Between a robot's open battery bay and its crate platform stands a wall that keeps the two apart. It joins two side walls whose inner faces are 576 mm apart, stands on a flat steel lid, and its crate-side face lies flush with the sides' ends. On top it carries a flat rim that slopes up toward the crate at 26° and whose underside is 392 mm above the lid at that face. Roof drip falls into the bay and has to run out along the lid; otherwise the wall only bears a hand that leans on the rim. The yearly need is 60.

This is a light partition that is held on all four edges, so flat 2 mm DC01 is enough. It is laser-cut to 576 x 391 mm and welded in.

The top is cut square, although the rim slopes. The wall is 1 mm lower than the rim's underside at the crate side, so its bay-side edge touches the rim, and the 1 mm wedge that stays open toward the crate takes the weld.

Three notches of 20 x 5 mm in the lower edge, one in the middle and one 250 mm to each side, let water out wherever it gathers. Notches at the lid's level leave no sill that would hold a puddle.

At this size the sheet doesn't go in a deburring drum, so the cut edges are brushed by hand to a 0.3 mm break before coating.

The part in FreeCAD (millimetres):

```python
"""Bay wall, drawn where it stands in the robot: z is up from the ground, with the lid's top at 345, and y runs toward the crate, with the sides' ends at 468."""

import math
import FreeCAD as App
import Part
from FreeCAD import Vector

BRUSHED = 0.3  # the break on the cut edges of panels too large to tumble, which are brushed before they are bent and coated
WIDTH = 580
SKIN_T = 2
CHASSIS_Z = 345
BAY_Y = 468
BAY_NEAR = (300, 655)
BAY_SLOPE = 26
SCUPPER, SCUPPER_X = (20, 5), (-250, 0, 250)  # drains in the bay's far wall
BAY_TOP = BAY_NEAR[1] + (BAY_Y - BAY_NEAR[0]) * math.tan(math.radians(BAY_SLOPE))


def block(x0, x1, y0, y1, z0, z1):
    return Part.makeBox(x1 - x0, y1 - y0, z1 - z0, Vector(x0, y0, z0))


def break_edges(blank, thickness, size):
    """Breaks the edges between the two sides of the sheet that is being built and its cut faces; a size of 0 leaves it as cut."""
    if not size:
        return blank
    rims = [edge for edge in blank.Edges if abs(edge.Length - thickness) > 0.001]
    return blank.makeChamfer(size, rims)


SIDE_X = WIDTH / 2


def make_bay_wall(edge=BRUSHED):
    wall = block(SKIN_T - SIDE_X, SIDE_X - SKIN_T, BAY_Y - SKIN_T, BAY_Y, CHASSIS_Z, BAY_TOP - SKIN_T * math.tan(math.radians(BAY_SLOPE)))
    for x in SCUPPER_X:
        wall = wall.cut(block(x - SCUPPER[0] / 2, x + SCUPPER[0] / 2, BAY_Y - 2 * SKIN_T, BAY_Y + 2 * SKIN_T, CHASSIS_Z, CHASSIS_Z + SCUPPER[1]))
    return break_edges(wall.removeSplitter(), SKIN_T, edge)


result = make_bay_wall()
Part.show(result)
```
